- Job: fixes one end of a satellite's xenon tank lengthwise. The tank hangs by both ends from thin leaf brackets, which are stiff across it but soft along it; its other end stays free to move as it grows under pressure.
- Datum: on the tank's axis, at the outer face of the bracket's hub; x outward along the axis, y toward the carrying plate.
- Tank: an M6 thread on the axis, 15 mm deep, 0.5 mm behind the hub's face.
- Carrying plate: its face is at y = 76. M4 screws come through it at x = 42, 54 and 66 and reach 10 mm in.
- Room: a wall stands at x = 76.
- Load: a full tank of 4.4 kg at 20 g, 860 N along x either way.
- Six a year.

The force acts 76 mm from the plate, so a plain upright arm would bend. The stay is a slanting strut instead. It runs from the boss to the middle of the foot at x = 54, and the leaf bracket takes the other half of the couple: 860 x 76 / 58 = 1.13 kN. The strut then carries about 1.4 kN along its length. At its narrowest, 16 x 12 mm, that is a mean of 7 MPa, far below the 240 MPa or so at which 6061-T6 yields.

It is milled from 12 mm plate of 6061-T6, which leaves 4 mm of metal on either side of the M4 threads. Three screws share the pull at under 0.4 kN each. The foot ends at x = 72, 4 mm short of the wall.

The nose is 16 mm long with a 6.6 mm hole, so an M6 x 30 screw reaches 13.5 mm into the tank. As the boss ends short of the hub's face, the screw clamps the bracket as well.

CAD program (OpenSCAD, mm):

```openscad
// Tank stay. A strut from the outer face of the bracket's hub, at the origin on the tank's axis, up to the carrying plate.

$fn = 96;
eps = 0.01;

PITCH = 0.7;           // M4
TAP_DRILL = 3.3;       // M4
THREAD_DEPTH = 12.5;   // M4
CLEAR = 6.6;           // M6
TOP_Z = 628;
LEAF_R = 2;
TANK_Z = 552;
STAY_T = 12;
STAY_NOSE = [16, 9];
STAY_SCREWS = [42, 54, 66];

BRACKET_H = TOP_Z - TANK_Z;

nose = STAY_NOSE[0];
eye = STAY_NOSE[1];
near = STAY_SCREWS[0] - 6;
far = STAY_SCREWS[2] + 6;

// Each corner is [x, y, radius].
corners = [
    [0, -eye, 0],
    [nose, -eye, LEAF_R],
    [nose, eye, 4.5],
    [far, BRACKET_H - 20, 4.5],
    [far, BRACKET_H, 0],
    [near, BRACKET_H, 0],
    [near, BRACKET_H - 14, 4.5],
    [0, eye + 5, 0]
];

function xy(c) = [c[0], c[1]];
function unit(v) = v / norm(v);

// The points of an arc of radius r that rounds corner p between a and b.
function arc(a, p, b, r) =
    let (
        u = unit(a - p),
        v = unit(b - p),
        angle = acos(u * v),
        centre = p + unit(u + v) * r / sin(angle / 2),
        first = p + u * r / tan(angle / 2) - centre,
        start = atan2(first[1], first[0]),
        sweep = (cross(p - a, b - p) > 0 ? 1 : -1) * (180 - angle),
        steps = ceil($fn * abs(sweep) / 360)
    )
    [for (i = [0:steps])
        centre + r * [cos(start + sweep * i / steps), sin(start + sweep * i / steps)]];

// A closed outline whose corners have these radii.
module rounded(corners) {
    n = len(corners);
    polygon([
        for (i = [0:n - 1])
            let (p = xy(corners[i]), r = corners[i][2])
            each r > 0
                ? arc(xy(corners[(i + n - 1) % n]), p, xy(corners[(i + 1) % n]), r)
                : [p]
    ]);
}

// A hole that goes in against z.
module drill(d, depth) {
    translate([0, 0, -depth])
        cylinder(d = d, h = depth + eps);
}

// Blind thread, drilled three pitches deeper.
module tap() {
    drill(4, THREAD_DEPTH);
    drill(TAP_DRILL, THREAD_DEPTH + 3 * PITCH);
}

difference() {
    linear_extrude(height = STAY_T, center = true)
        rounded(corners);

    translate([nose, 0, 0])
        rotate([0, 90, 0])
            drill(CLEAR, nose + eps);

    for (u = STAY_SCREWS)
        translate([u, BRACKET_H, 0])
            rotate([-90, 0, 0])
                tap();
}
```
